This link joins the shoulder and elbow joints of a tea robot's arm. Both joints face it from the same side.

Datum: the common plane of their output flanges. Their axes are square to it and 200 mm apart. Angles start at the line from shoulder to elbow.

- Shoulder flange: 68 mm across, 9 mm thick, twelve M4 threads on 50 mm from 15 degrees, a 4 mm dowel at 60.
- Elbow flange: 60 mm across, 9 mm thick, six M4 threads on 50 mm from 0 degrees, a dowel at 90, on the same side of the line as the shoulder's.
- Fixed housings begin 27.3 mm below the plane at the shoulder and 52.4 mm at the elbow. Their noses, 70.5 and 66 mm across, rise toward the flanges. Keep 1 mm clear endways and 0.5 mm round the noses. A foam ring glued to each housing fills the endways gap and rubs on the link; it is 70.8 to 75.5 mm across at the shoulder and 66.3 to 73.5 mm at the elbow.
- Leads pass from flange to flange; their 24 x 14 x 6 mm plug must be reachable.
- Load: 82 N m peak at the shoulder, and 23 N m of twist when the elbow is bent square and level.
- 80 a year, wiped wet.

The link must be light, hollow and stiff in twist. A cored sand casting in A356 does this with a simple pattern, which parts at the cover's face. Both flange seats are bored in one set-up, so the axes stay parallel.

The beam is about 61 mm wide at its waist and 21 mm deep, with 4 mm walls. A wall under the cover closes it into a box between the joints. Left open, the channel would twist by 23,000 x 110 / (26,000 x 2,030) = 0.048 rad, 2.7 degrees; closed, it is about fifty times stiffer.

Collars reach down over the joints' noses and end 1 mm above the housings. The screws bear on 5 mm floors. The plug lies on top of the closing wall, under a cover held by four M3 screws. A sweep of metal leads the taller elbow collar into the beam.

The closing wall runs from 46 to 156 mm from the shoulder's axis. On the centre line it stops 6.5 mm short of the shoulder's floor, and 6.3 mm short of the elbow's. A wall from 42 to 158 mm would leave only 2.5 and 4.3 mm there, and a sand core that thin breaks or burns in.

The model, in CadQuery:

```python
"""Upper arm. The joints' axes lie along y, the shoulder's at z = 0 and the elbow's at z = 200.
The brief's datum plane is y = 103, with the fixed housings at lower y; its angles turn from z toward x."""

import math
import cadquery as cq

UPPER_ARM_L = 200
LIFT_FACE = 103
BEAM_IN = 92
BEAM_SPLIT = 113
BEAM_R = (41, 39.5)
WAIST_R = 480
BEAM_WALL = 4
BEAM_FLOOR = 5
COVER_SCREWS = (18, (55, 145))
BEAM_BOX = (46, 156)  # between these stations a wall under the cover closes the beam against twist; the sand core is over 6 mm thick at both its ends
CAP_RING_T = 3.5
RUN_GAP = 1
FLANGE_T = 9
PILOT = 1.5
BACKING_T = 1.5  # ground disc between the flexspline's boss and the output bearing's inner ring
DOWEL = (4, 12)
LINK_BOLTS = 50
BAND_L = 28
PITCH = {3: 0.5}
CLEAR = {4: 4.5}


def mouth_y(roller_width, gear_depth):
    """The station of a gear housing's seat, from the widths of the joint's bought units."""
    face_z = roller_width + CAP_RING_T + RUN_GAP + FLANGE_T
    seat_z = -BACKING_T - gear_depth - PILOT
    return LIFT_FACE - face_z + seat_z


LIFT_MOUTH = mouth_y(10, 28.8)
ELBOW_MOUTH = mouth_y(8, 27.9)

# z, y of the mouth, outer radius, bore, flange, angles of the screws in the flange's face, angle of the dowel
UPPER_ARM_ENDS = (
    (0, LIFT_MOUTH + BAND_L + RUN_GAP, 39, 70.5 + 1, 68, range(15, 360, 30), 60),
    (UPPER_ARM_L, ELBOW_MOUTH + RUN_GAP, 37.2, 66 + 1.2, 60, range(0, 360, 60), 90),
)
COVER_BOSSES = [(s * COVER_SCREWS[0], z) for s in (-1, 1) for z in COVER_SCREWS[1]]


def polar(r, angle):
    return (r * math.cos(math.radians(angle)), r * math.sin(math.radians(angle)))


def turned(points, z):
    """Revolves an outline of (radius, y) about a joint's axis."""
    return (
        cq.Workplane("ZY", origin=(0, 0, z))
        .polyline(points)
        .close()
        .revolve(360, (0, 0, 0), (0, 1, 0))
    )


def beam_outline(y, inset=0):
    """The upper arm seen along its joints' axes: two round ends, and a waist between them."""
    near, far = (r + WAIST_R for r in BEAM_R)
    along = (near ** 2 - far ** 2 + UPPER_ARM_L ** 2) / (2 * UPPER_ARM_L)
    across = math.sqrt(near ** 2 - along ** 2)
    ra, rb = (r - inset for r in BEAM_R)
    ax, az = across * ra / near, along * ra / near
    bx, bz = across * rb / far, UPPER_ARM_L + (along - UPPER_ARM_L) * rb / far
    waist = across - WAIST_R - inset
    return (
        cq.Workplane("XZ", origin=(0, y, 0))
        .moveTo(ax, az)
        .threePointArc((waist, along), (bx, bz))
        .threePointArc((0, UPPER_ARM_L + rb), (-bx, bz))
        .threePointArc((-waist, along), (-ax, az))
        .threePointArc((0, -ra), (ax, az))
        .close()
        .val()
    )


def beam(y0, y1, inset, edge, taper=1.5):
    """A length of the upper arm's outline from y0 down to y1, with draft, and a round edge at y1."""
    draft = (y0 - y1) * math.tan(math.radians(taper))
    body = cq.Solid.makeLoft([beam_outline(y0, inset), beam_outline(y1, inset + draft)], True)
    return cq.Workplane(obj=body).faces("<Y").edges().fillet(edge)


def gusset(inset):
    """The sweep from the elbow's barrel into the beam."""
    rows = ((58, 0, 33), (67, 3, 32.5), (76, 8, 32), (84, 17, 31), (90, 29, 29.5), (95, 43, 27.5), (100, 60, 25))  # y, its reach toward the shoulder, half width
    sections = [
        cq.Workplane("ZX", origin=(0, y + inset, UPPER_ARM_L - reach / 2))
        .ellipse(35.5 + reach / 2 - 1.4 * inset, wide - inset)
        .val()
        for y, reach, wide in rows
    ]
    return cq.Workplane(obj=cq.Solid.makeLoft(sections))


def upper_arm_skin():
    skin = beam(BEAM_SPLIT, BEAM_IN, 0, 13)
    for z, y, r, *_ in UPPER_ARM_ENDS:
        skin = skin.union(turned([(0, y), (r, y), (r + (LIFT_FACE - y) / 50, LIFT_FACE), (0, LIFT_FACE)], z))
    return skin.union(gusset(0))


def upper_arm_room():
    room = beam(BEAM_SPLIT, BEAM_IN + BEAM_WALL, BEAM_WALL, 9).union(gusset(BEAM_WALL))
    for z, y, r, *_ in UPPER_ARM_ENDS:  # the walls and floors round the output flanges stay
        top = LIFT_FACE + BEAM_FLOOR
        room = room.cut(turned([(0, y - 1), (r + 0.5, y - 1), (r + 0.5, top), (0, top)], z))
    bosses = (
        cq.Workplane("XZ", origin=(0, BEAM_SPLIT, 0))
        .pushPoints([(x + math.copysign(7, x), z) for x, z in COVER_BOSSES])
        .slot2D(23, 9)
        .extrude(BEAM_SPLIT - BEAM_IN)
    )
    wall = (
        cq.Workplane("XY")
        .box(2 * BEAM_R[0], 2 * BEAM_WALL, BEAM_BOX[1] - BEAM_BOX[0], centered=(True, True, False))
        .translate((0, BEAM_SPLIT, BEAM_BOX[0]))
    )
    return room.cut(bosses).cut(wall)


link = upper_arm_skin().cut(upper_arm_room())

for z, y, _, bore, flange, link_angles, link_dowel in UPPER_ARM_ENDS:
    shoulder = LIFT_FACE - FLANGE_T
    link = link.cut(turned([
        (0, y), (bore / 2 + 0.3, y), (bore / 2, y + 0.3), (bore / 2, shoulder),
        (flange / 2, shoulder), (flange / 2, LIFT_FACE),
        (15, LIFT_FACE), (15, BEAM_SPLIT), (0, BEAM_SPLIT),
    ], z))
    floor = cq.Workplane("ZX", origin=(0, LIFT_FACE - 1, z))
    screws = (
        floor.pushPoints([polar(LINK_BOLTS / 2, a) for a in link_angles])
        .circle(CLEAR[4] / 2)
        .extrude(BEAM_FLOOR + 5)
    )
    link = link.cut(screws)
    dowel = (
        cq.Workplane("ZX", origin=(0, LIFT_FACE - 1, z))
        .pushPoints([polar(LINK_BOLTS / 2, link_dowel)])
        .circle(DOWEL[0] / 2)
        .extrude(BEAM_FLOOR + 5)
    )
    link = link.cut(dowel)

# M3 threads for the cover; the drill goes two pitches deeper
tap, tap_depth = 3, 8
d, depth = tap - PITCH[tap], tap_depth + 2 * PITCH[tap]
thread = (
    cq.Workplane("XY")
    .polyline([
        (0, 1), (tap / 2, 1), (tap / 2, -tap_depth), (d / 2, -tap_depth),
        (d / 2, -depth), (0, -depth - 0.3 * d),
    ])
    .close()
    .revolve(360, (0, 0, 0), (0, 1, 0))
)
for x, z in COVER_BOSSES:
    link = link.cut(thread.translate((x, BEAM_SPLIT, z)))

result = link
```
